Two 16 mm wheels of a toy share this axle, but only the left one is driven.

Positions are from the middle between the wheels, left positive, mm:

- Right wheel: turns freely, bore 2.2, outer face at −12.4. It must not come off.
- Bearings in a plastic frame: ø2.1 at about −8, ø1.6 at about +8.
- Driving gear: PA6, bore 1.42 with a 0.3 chamfer, pressed on from the left; its inner face must stop at +3.6.
- Left wheel: acetal, blind bore 1.42, floor at +12.5, pressed on.
- Torque from gear to left wheel: 7 mN m running, 28 mN m stalled. Weight on each wheel: about 0.5 N.
- 100,000 a year, at a toy's price.

The axle has to keep one wheel on and stop a gear at the right place, and neither should need a clip or a spacer. A headed pin with one step does both. Cold heading makes it from wire with almost no waste, in soft C10C steel, nickel plated.

A 3.4 mm head, 0.7 mm thick, sits 0.1 mm outside the right wheel and keeps it on. From there the shank is 2 mm thick for 16.1 mm. A 45° step then takes it down to 1.5 mm, and the gear's chamfer stops on this shoulder. The end, 25 mm from the head, stops the left wheel.

Gear and wheel are pressed onto knurls on the thin part. At stall its core, 1.45 mm thick in the knurls, carries 16 x 28 / (π x 1.45³) = 47 MPa in shear, well within mild steel. The end is chamfered so that it enters the bores without shaving them.

A plain end would drive by friction alone. At a friction of 0.2, the wheel would have to grip it with 2 x 28 / (0.2 x π x 1.5² x 2.5) = 16 MPa at stall for the toy's whole life, and plastic under strain slackens. Ridges key into the plastic instead: 24 of them, 0.05 mm high, press on the wheel with 28 / (0.75 x 24 x 0.05 x 2.5) = 12 MPa at stall, about a fifth of what acetal bears.

The knurls are rolled before plating, straight and in line, 1.55 mm over the crests, from +4 to +7 for the gear and from +9.5 to +12 for the wheel. Between them the steel stays smooth for the bearing. They are in line because the gear passes the wheel's knurl on its way, and the grooves pressed into its bore there then fit its own.

The model, in build123d:

```python
"""Axle. z runs to the left from under the head; the middle between the wheels, where the axis of the gear's pinion passes, is at z = 12.5."""

from build123d import *

MODULE = 0.5
SHAFT_TEETH = 12
AXLE_TEETH = 15
SHAFT_D = 2
SHAFT_END_D = 1.5
SHAFT_HEAD_D, SHAFT_HEAD_H = 3.4, 0.7
AXLE_HALF = 12.5
KNURL_D, KNURL_ROOT_D, KNURL_RIDGES = 1.55, 1.45, 24
KNURLS = [(AXLE_HALF + 4, AXLE_HALF + 7), (AXLE_HALF + 9.5, AXLE_HALF + 12)]  # for the gear and the left wheel; the bearing runs between them


def crown_size(teeth, pinion):
    """Radius of a crown gear's disc, and how far its face lies from the pinion's axis."""
    return MODULE * teeth / 2 + 0.7 + teeth / 55, MODULE * (pinion / 2 + 1.25)


def make_headed_pin(length, shoulder=None, knurls=()):
    """A 2 mm steel shaft, knurled where plastic is pressed on; its head is under z = 0."""
    with BuildPart() as shaft:
        with BuildSketch(Plane.XZ):
            Polygon(*pin_profile(length, shoulder), align=None)
        revolve(axis=Axis.Z)
        for low, high in knurls:
            add(Solid.make_cylinder(SHAFT_D / 2, high - low, Plane((0, 0, low))), mode=Mode.SUBTRACT)
            add(knurl(low, high))
    return shaft.part


def knurl(low, high):
    """A length of shaft with straight ridges, which rolling raises from the grooves between them."""
    points = [(Rot(0, 0, k * 180 / KNURL_RIDGES) * Pos((KNURL_ROOT_D if k % 2 else KNURL_D) / 2, 0, low)).position for k in range(2 * KNURL_RIDGES)]
    return Solid.extrude(Face(Wire.make_polygon(points)), (0, 0, high - low))


def pin_profile(length, shoulder=None):
    head, r, end = SHAFT_HEAD_D / 2, SHAFT_D / 2, (SHAFT_END_D if shoulder else SHAFT_D) / 2
    step = [(r, shoulder), (end, shoulder + r - end)] if shoulder else []
    return [(0, -SHAFT_HEAD_H), (head - 0.25, -SHAFT_HEAD_H), (head, 0.25 - SHAFT_HEAD_H), (head, 0), (r, 0), *step, (end, length - 0.4), (end - 0.2, length), (0, length)]


AXLE = (2 * AXLE_HALF, AXLE_HALF + crown_size(AXLE_TEETH, SHAFT_TEETH)[1])

result = make_headed_pin(*AXLE, KNURLS)
```
